- Body of a small hollow turntable, kept light; 1,200 a year.
- Datum: table axis, z = 0 on the host plate, plus toward the table. Input axis at y 37.5.
- Host: four M6 on a 70 mm square, two 5 mm dowels.
- Table bearing: 49 mm face at z 14.5, spigot 34.98 down to z 13.2. Five M3 x 18 from below, radius 20, at 30, 150, 210, 270, 330°, tips at z 24.5. Three 4.5 mm screw heads hang 2.5 below that face, radius 20.5, from 0°.
- Gear, on the table's bearing ring: 50.6 inside, 62.7 across, z 4 to 12. Seal: 70 outside, z 15 to 19.
- Pinion carrier: 30.97 across, centre (0.4, 37.5), z -12 to 3.5; four M2.5, radius 18.5, from 48°. Its ears seat on z -12; its front ball bearing, 28 across with a 17.1 inner ring, ends at z 3.5. Pinion: 14.3 across, to z 12.5.
- Motor flange: 42 square at z -12; four M3, radius 18.25, from 15°.
- Sensor bracket: M3 at (±6.5, 55), z 15.
- User's limit switches: two M3 in each of the sides at x ±42.5, at y ±6.5, z 5.
- Loads: 13 N m tilting, 513 N at the pinion.
- Passage: 30 mm.

Low weight and many accurate seats point to 6061-T6, milled from plate in two main setups. It is black anodised with the seats masked.

The base is 85 mm square and 10 thick, with a 42 mm wide block round the input. The mounting face is relieved by 0.5 mm, so it bears on two corner pads and the block end, and all four M6 bolts pull on solid contact.

The bore is 33 mm. The M3 heads sit in pockets that open into it, because there is no room for a closed wall. A hub 49 mm across carries the bearing, with a 35 mm register and three blind pockets for the hanging heads.

The gear turns in a 65.5 mm room. The wall round it is 76 mm across, which leaves 3 mm outside the seal. The carrier's 31 mm seat stops at z 3.6, and the 19 mm pinion room beyond it opens into the gear's. A step round the wall is scalloped to 13 mm at the bolts to clear M6 washers.

The model, in CadQuery:

```python
"""Housing."""

import math
import cadquery as cq

EDGE, FINE_EDGE = 0.3, 0.15  # broken edges, and the mouths of holes
LEAD_IN = 0.5  # chamfer of seats and spigots
TAP_DRILL = {2.5: 2.05, 3: 2.5, 4: 3.3, 6: 5}
CLEARANCE = {2.5: 2.9, 3: 3.4}
CBORE_D = 5.8  # for an M3 cap screw
CENTRES = 37.5
MESH_Z = 8
PINION_FACE = 9
PINION_Z0 = MESH_Z - PINION_FACE / 2
BASE, BASE_T, CORNER_R = 85, 10, 3
BLOCK, BLOCK_Z, BLEND_R = 42, 15, 6
BLOCK_END = CENTRES + BLOCK / 2
BOSS_Z, BOSS_START = -12, 17  # the boss under the motor flange
RELIEF, PAD_EDGE, PAD_R = 0.5, 21, 5  # the base bears on two pads and on its block end
MOUNT_PITCH, MOUNT_D = 70, 6.6  # ISO 273 clearance for M6
DOWEL_D, DOWEL_AT = 5, [(-39, 29), (39, -29)]  # H7, for ISO 8734 pins
BORE = 33  # masked in anodising, like the seats and the plain holes
WALL_D, WALL_Z = 76, 19
STEP_D, SCALLOP_D = 90, 13  # the step round the wall, cut off by the base's sides and clear of the bolts' washers
SIDE_HOLE_PITCH, SIDE_THREAD, SIDE_DRILLED = 13, 6, 7.5  # two M3 in each side, for the user's limit switches
GEAR_ROOM_D, FLOOR_Z = 65.5, 3.3  # the floor breaks cleanly into the carrier's seat
HUB_D, HUB_Z, REGISTER_Z = 49, 14.5, 13  # the hub that carries the bearing
PINION_ROOM_D, PINION_ROOM_Z = 19, 13  # clears the front bearing's inner ring
END_GAP = 0.1  # the floor of the carrier's seat is the front outer ring's second shoulder; the ears seat first
CARRIER_ROOM_Z = PINION_Z0 + END_GAP
HUB_SCREW_R, HUB_SCREW_ANGLES = 20, (30, 150, 210, 270, 330)
POCKET_W, POCKET_Z, HUB_SCREW_Z = 6.2, 5.5, 6.5
HEAD_POCKET_D, HEAD_POCKET_DEPTH = 5, 3  # they take the retainer's screw heads and clock the bearing
BLIND_THREAD, BLIND_DRILLED = 7.5, 9.5  # tapped holes in boss and block
PILOT_D = 35
RETAINER_SCREW_R, RETAINER_SCREWS = 20.5, 3
SEAL_W = 4
OUTER_SEAL_D = 70
OUTER_SEAL_Z = WALL_Z - SEAL_W
FLANGE_SCREW_R = 18.25
FLANGE_SCREW_ANGLE = 15
CARRIER_D = 31
ECCENTRIC = 0.4
LOCK_R = 18.5
LOCK_ANGLE = 48
SLOT_PITCH = 13
BRACKET_SCREW_Y = 55


def polar(r, angles, centre=(0, 0)):
    return [(centre[0] + r * math.cos(math.radians(a)), centre[1] + r * math.sin(math.radians(a))) for a in angles]


def evenly(count, start=0):
    return [start + 360 * k / count for k in range(count)]


MOUNT_AT = [(x * MOUNT_PITCH / 2, y * MOUNT_PITCH / 2) for x, y in ((1, 1), (-1, 1), (-1, -1), (1, -1))]
HUB_SCREW_AT = polar(HUB_SCREW_R, HUB_SCREW_ANGLES)
RETAINER_SCREW_AT = polar(RETAINER_SCREW_R, evenly(RETAINER_SCREWS))
FLANGE_HOLE_AT = polar(FLANGE_SCREW_R, evenly(4, FLANGE_SCREW_ANGLE))
FLANGE_SCREW_AT = [(x, y + CENTRES) for x, y in FLANGE_HOLE_AT]
LOCK_ANGLES = evenly(4, LOCK_ANGLE)
LOCK_SCREW_AT = polar(LOCK_R, LOCK_ANGLES, (ECCENTRIC, CENTRES))
SLOT_X = (-SLOT_PITCH / 2, SLOT_PITCH / 2)
BRACKET_SCREW_AT = [(x, BRACKET_SCREW_Y) for x in SLOT_X]


def below(points, z):
    """Places on a face at height z that looks toward the motor."""
    return [cq.Location((x, y, z), (180, 0, 0)) for x, y in points]


def above(points, z):
    return [cq.Location((x, y, z)) for x, y in points]


def side_holes():
    return [
        cq.Location((end * BASE / 2, side * SIDE_HOLE_PITCH / 2, BASE_T / 2), (0, end * 90, 0))
        for end in (1, -1)
        for side in (-1, 1)
    ]


def turned(*corners):
    """A turned piece, from the corners (radius, height) of its half section."""
    return cq.Workplane("XZ").polyline(corners).close().revolve(360, (0, 0, 0), (0, 1, 0))


def countersunk(d, depth, edge=FINE_EDGE):
    """A hole down from the origin, with a broken mouth."""
    return turned((0, 0), (d / 2 + edge, 0), (d / 2, -edge), (d / 2, -depth), (0, -depth))


def tapped(d, thread, drilled):
    """A blind thread down from the origin, with a broken mouth."""
    tap_r = TAP_DRILL[d] / 2
    return turned(
        (0, 0), (d / 2 + FINE_EDGE, 0), (d / 2, -FINE_EDGE), (d / 2, -thread),
        (tap_r, -thread), (tap_r, -drilled), (0, -drilled))


def cut_at(body, tool, places):
    for place in places:
        body = body.cut(tool.val().moved(place))
    return body


def cylinders(points, d, z, height):
    return cq.Workplane("XY", origin=(0, 0, z)).pushPoints(points).circle(d / 2).extrude(height)


def input_block(height):
    return cq.Workplane("XY").center(0, BLOCK_END / 2).rect(BLOCK, BLOCK_END).extrude(height)


def base_plate(height):
    return (
        cq.Workplane("XY").rect(BASE, BASE).extrude(height)
        .union(input_block(height))
        .edges("|Z")
        .filter(lambda e: abs(e.Center().x) > BLOCK * 0.6 or e.Center().y > BLOCK_END - 1)
        .fillet(CORNER_R)
        .edges("|Z")
        .filter(lambda e: abs(abs(e.Center().x) - BLOCK / 2) + abs(e.Center().y - BASE / 2) < 0.01)
        .fillet(BLEND_R)
    )


def block_step(height):
    """The round step, blended into the input block."""
    return (
        cq.Workplane("XY").circle(STEP_D / 2).extrude(height)
        .union(input_block(height))
        .faces(">Y").edges("|Z").fillet(CORNER_R)
        .edges("|Z")
        .filter(lambda e: abs(abs(e.Center().x) - BLOCK / 2) < 0.01 and e.Center().y < BASE / 2)
        .fillet(BLEND_R)
    )


# Boss under the motor flange, base plate, input block with the step, and round wall
boss = (
    cq.Workplane("XY", origin=(0, (BOSS_START + BLOCK_END) / 2, BOSS_Z))
    .rect(BLOCK, BLOCK_END - BOSS_START)
    .extrude(-BOSS_Z)
    .edges("|Z").fillet(CORNER_R)
    .faces("<Z").edges().chamfer(EDGE)
)
step_t = BLOCK_Z - BASE_T
step = (
    block_step(step_t)
    .intersect(base_plate(step_t))
    .cut(cylinders(MOUNT_AT, SCALLOP_D, 0, step_t))
    .translate((0, 0, BASE_T))
)
housing = (
    boss.union(base_plate(BASE_T))
    .union(step)
    .union(cq.Workplane("XY").circle(WALL_D / 2).extrude(WALL_Z))
    .faces(">Z").edges().chamfer(EDGE)
)

# Relief of the mounting face, which leaves the pads
pads = (
    cq.Workplane("XY")
    .pushPoints([(side * (PAD_EDGE + BASE / 2), -PAD_EDGE - BASE / 2) for side in (-1, 1)])
    .rect(BASE, BASE)
    .extrude(RELIEF)
    .edges("|Z").fillet(PAD_R)
)
relief = cq.Workplane("XY").center(0, BOSS_START - BASE / 2).rect(2 * BASE, BASE).extrude(RELIEF).cut(pads)
housing = housing.cut(relief)

# Through bore, register, hub, gear room and seal seat
housing = housing.cut(turned(
    (0, 0), (BORE / 2, 0), (BORE / 2, REGISTER_Z), (PILOT_D / 2, REGISTER_Z),
    (PILOT_D / 2, HUB_Z - EDGE), (PILOT_D / 2 + EDGE, HUB_Z), (HUB_D / 2, HUB_Z),
    (HUB_D / 2, FLOOR_Z), (GEAR_ROOM_D / 2, FLOOR_Z),
    (GEAR_ROOM_D / 2, OUTER_SEAL_Z), (OUTER_SEAL_D / 2, OUTER_SEAL_Z), (OUTER_SEAL_D / 2, WALL_Z - LEAD_IN),
    (OUTER_SEAL_D / 2 + LEAD_IN, WALL_Z), (0, WALL_Z)))

# Seat of the carrier, whose floor stops the front bearing, and the pinion's room, which opens into the gear's
housing = cut_at(
    housing, countersunk(CARRIER_D, CARRIER_ROOM_Z - BOSS_Z, EDGE), below([(ECCENTRIC, CENTRES)], BOSS_Z))
housing = housing.cut(cylinders([(0, CENTRES)], PINION_ROOM_D, BOSS_Z, PINION_ROOM_Z - BOSS_Z))

# Screws round the bore, in pockets that open into it
for angle in HUB_SCREW_ANGLES:
    housing = housing.cut(
        cq.Workplane("XY")
        .pushPoints(polar(HUB_SCREW_R - POCKET_W / 2, [angle]))
        .slot2D(2 * POCKET_W, POCKET_W, angle)
        .extrude(POCKET_Z)
    )
housing = (
    housing.edges()
    .filter(lambda e: abs(e.Center().z - RELIEF) < 0.001)
    .filter(lambda e: BORE / 2 + EDGE < math.hypot(e.Center().x, e.Center().y) < HUB_D / 2)
    .filter(lambda e: e.Center().y < BOSS_START - 1)
    .chamfer(EDGE)
)
housing = (
    housing.cut(cylinders(HUB_SCREW_AT, CBORE_D, POCKET_Z, HUB_SCREW_Z - POCKET_Z))
    .cut(cylinders(HUB_SCREW_AT, CLEARANCE[3], POCKET_Z, HUB_Z - POCKET_Z))
    .cut(cylinders(RETAINER_SCREW_AT, HEAD_POCKET_D, HUB_Z, -HEAD_POCKET_DEPTH))
)

# Mounting and dowel holes
for points, d in ((MOUNT_AT, MOUNT_D), (DOWEL_AT, DOWEL_D)):
    housing = cut_at(housing, countersunk(d, BASE_T), below(points, 0) + above(points, BASE_T))

# Threads for the motor flange, the bracket, the carrier's lock and the sides
for places, d, thread, drilled in (
        (below(FLANGE_SCREW_AT, BOSS_Z) + above(BRACKET_SCREW_AT, BLOCK_Z), 3, BLIND_THREAD, BLIND_DRILLED),
        (below(LOCK_SCREW_AT, BOSS_Z), 2.5, BLIND_THREAD, BLIND_DRILLED),
        (side_holes(), 3, SIDE_THREAD, SIDE_DRILLED)):
    housing = cut_at(housing, tapped(d, thread, drilled), places)

result = housing
```
